A cross shaft brings torque from a cardan joint into one arm of a pallet fork and also turns the encoder that measures the stroke. Positions count from the arm's middle; plus is toward the encoder.

- Two sealed ball bearings, 30 x 55 x 13 mm, sit in the arm's walls, with their inner faces at −71.7 and +71.7 mm.
- A gear, 35 mm bore and 50 mm long, sits from −64 to −14 mm. It is in place before the shaft is pushed through.
- The cardan's clamp hub, 30 mm bore and keyed, covers −149 to −93 mm.
- A bellows coupling for 10 mm shafts begins at +92 mm. The encoder's own shaft starts at +106 mm.
- Torque is normally shared with the other arm, but reaches 320 N m here if that arm runs free. Speed is about 60 rpm, reversing.
- 240 a year.

The full torque enters at the hub and leaves at the gear; the rest of the shaft only carries the encoder along. It is turned from heat-treated 42CrMo4 bar, with two milled key seats, and blackened.

The middle is 35 mm, from −71.7 to +71.7 mm. It seats the gear, and its ends are the bearings' shoulders. The bearing seats are 30.01 mm for a firm fit. The hub's seat is 29.97 mm, so that a bearing slides over it without force.

At the hub's key seat, 4 mm deep, a 26 mm core twists at 16 x 320,000 / (π x 26³) = 93 MPa. The keys are 8 x 7 x 50 mm at the hub and 10 x 8 x 45 mm at the gear.

Past the second bearing the shaft drops to a 10 mm stub that ends at +103 mm, inside the coupling and 3 mm short of the encoder's shaft.

The model, in FreeCAD:

```python
"""Encoder shaft."""

import FreeCAD as App
import Part
from FreeCAD import Vector

LEAD_IN = 0.5
WALL_OUT = 85
BEARING_BORE = 30
BEARING_W = 13
BEARING_DEPTH = BEARING_W + 0.3  # the gap under each cover takes up the welded base's width
SHOULDER_X = WALL_OUT - BEARING_DEPTH
INPUT_BORE = 35
SLIP_FIT = 0.03
BEARING_FIT = 0.01
HUB_L = 56
HUB_X = 93
SHAFT_IN = -(HUB_X + HUB_L - 2)
GEAR_KEY, END_KEY = (10, 8, 45, 5), (8, 7, 50, 4)  # DIN 6885: width, height, length, depth in the shaft
GEAR_KEY_X, HUB_KEY_X = 39, -119
STUB_D, STUB_X = 10, 103


def turned(outside):
    """Revolves an outer profile (radius, z), rising, about z."""
    points = outside + [(0, outside[-1][1]), (0, outside[0][1]), outside[0]]
    wire = Part.makePolygon([Vector(r, 0, z) for r, z in points])
    return Part.Face(wire).revolve(Vector(0, 0, 0), Vector(0, 0, 1), 360)


def barrel(d, start, end, edge=LEAD_IN):
    return [(d / 2 - edge, start), (d / 2, start + edge), (d / 2, end - edge), (d / 2 - edge, end)]


def key_seat(d, key, at):
    width, height, length, depth = key
    x, r = d / 2 - depth, width / 2
    low, high = at - length / 2 + r, at + length / 2 - r
    a, b = Vector(x, -r, low), Vector(x, -r, high)
    c, e = Vector(x, r, high), Vector(x, r, low)
    seat = Part.Wire([
        Part.LineSegment(a, b).toShape(),
        Part.Arc(b, Vector(x, 0, high + r), c).toShape(),
        Part.LineSegment(c, e).toShape(),
        Part.Arc(e, Vector(x, 0, low - r), a).toShape(),
    ])
    return Part.Face(seat).extrude(Vector(height, 0, 0))


def shaft_profile(outer_end):
    """From the cardan end: hub seat, bearing seat, gear seat, bearing seat, and the outer end."""
    end, seat, middle = (BEARING_BORE - SLIP_FIT) / 2, (BEARING_BORE + BEARING_FIT) / 2, INPUT_BORE - SLIP_FIT
    return ([(end - 1, SHAFT_IN), (end, SHAFT_IN + 1), (end, -WALL_OUT - 2), (seat, -WALL_OUT), (seat, -SHOULDER_X)]
            + barrel(middle, -SHOULDER_X, SHOULDER_X) + [(seat, SHOULDER_X), (seat, WALL_OUT), (end, WALL_OUT + 2)] + outer_end)


ENCODER_SHAFT = shaft_profile([(BEARING_BORE / 2 - 1, WALL_OUT + 3), (STUB_D / 2, WALL_OUT + 3)] + barrel(STUB_D, 0, STUB_X)[2:])
ENCODER_KEY_SEATS = [(BEARING_BORE, END_KEY, HUB_KEY_X), (INPUT_BORE, GEAR_KEY, -GEAR_KEY_X)]

part = turned(ENCODER_SHAFT)
for seat in ENCODER_KEY_SEATS:
    part = part.cut(key_seat(*seat))

result = part
Part.show(result)
```
